The upper deck of a small racing tricopter ties the frame together and carries live circuit boards and radio gear close beneath it. Measured from the flight controller's centre, with +y toward the tail, it takes M3 screws for that controller on a 30.5 mm square, for two folding arms at (±41.5, -52), two spacers at (±22.5, -78.5), a battery carrier at (±23, -38) and (±23, 10), and the tail arm at (0, 36.5) and, together with the carrier, at (±23, 10); two 1 mm aerials come up through it near (±34, -42), and the folded motors come in to 63 mm from the centreline. Each front arm lies against the underside, is clamped at its pivot with 360 N and lifts with 7 N at 77.5 mm outboard of it, in a craft that crashes often; 200 are needed a year.

The plate must carry arm loads without shorting boards or shielding aerials, so I choose glass-epoxy sheet (G10 or FR4) without copper, 1.5 mm thick. It is routed from sheet, which needs no tooling at 200 a year.

Phenolic laminate would carry the flight loads but not the crashes. Some 40 mm of the plate's width takes each arm's bending: 7 N of lift gives 6 x 7 N x 77.5 mm / (40 mm x (1.5 mm)²), about 36 MPa, but a 40 N knock up under a motor gives about 207 MPa, and phenolic breaks at about 100. Glass-epoxy stands over 300 MPa, and without copper it neither shorts boards nor shields aerials. The plate weighs about 24 g in it, some 6 g more than in phenolic, and the glass calls for a carbide cutter and dust extraction.

The edge matters most at the pivots. The plate reaches about 8 mm outboard of each one, and the arm levers on that edge: 7 N x 69 mm / 8 mm is about 60 N at the screw, well under the 360 N clamp, so the joint stays closed.

From there the outline narrows in scallops toward the tail, where only one screw is left to hold. Overall it is about 137 x 101 mm. Two slots on each side save weight, and the rear pair lets the aerials out. No slot corner is tighter than 1.1 mm radius, so a 2 mm cutter can follow them all. The thirteen screw holes are 3.2 mm.

The part in CadQuery (millimetres):

```python
"""Top plate."""

import cadquery as cq

PLATE_T = 1.5  # glass-epoxy sheet (G10 or FR4), without copper
M3_CLEAR = 3.2


def both(x, y):
    return [(x, y), (-x, y)]


NOSE_POST, PIVOT, TAIL_POST = (22.5, -78.5), (41.5, -52), (0, 36.5)
FRONT_HANGER, REAR_HANGER = (23, -38), (23, 10)
FC_PITCH = 30.5  # standard flight controller pattern, M3
FC_HOLES = both(FC_PITCH / 2, -FC_PITCH / 2) + both(FC_PITCH / 2, FC_PITCH / 2)
POSTS = both(*NOSE_POST) + both(*PIVOT) + [TAIL_POST]
HANGERS = both(*FRONT_HANGER) + both(*REAR_HANGER)
TOP_HALF = [(0, -92.5, 58), (26.5, -82.5, 5), (31, -72, 1.5), (51, -63, 3), (48, -42, 30), (44, -16.5, 1.5), (37.5, -14.5, 1.5),
            (32, 9, 1.5), (27, 11.5, 1.5), (22.5, 32.5, 2), (15, 36, 1.5), (12.5, 48, 2)]
EYE = [(34.5, -54.5, 1.1), (8, -67, 2), (6, -74.5, 1.5), (17, -72.5, 15), (29.5, -66.5, 6)]
BROW = [(37.5, -36, 1.1), (13, -56, 1.5), (15, -59.5, 1.5), (25, -53, 20), (34.5, -45, 5)]


def mirrored(half):
    return [c for c in half if c[0] or c[2]] + [(-x, y, r) for x, y, r in reversed(half) if x]


def outline(corners):
    """A closed sketch through corners (x, y, radius)."""
    points = [c[:2] for c in corners]
    s = cq.Sketch().polygon(points + points[:1])
    for x, y, r in corners:
        if r:
            s = s.vertices(cq.NearestToPointSelector((x, y, 0))).fillet(r).reset()
    return s


plate = cq.Workplane("XY").placeSketch(outline(mirrored(TOP_HALF))).extrude(PLATE_T)
for slot in (EYE, BROW):
    cutter = cq.Workplane("XY").placeSketch(outline(slot)).extrude(PLATE_T)
    plate = plate.cut(cutter).cut(cutter.mirror("YZ"))

result = (
    plate.faces(">Z")
    .workplane(origin=(0, 0, 0))
    .pushPoints(POSTS + HANGERS + FC_HOLES)
    .hole(M3_CLEAR)
)
```
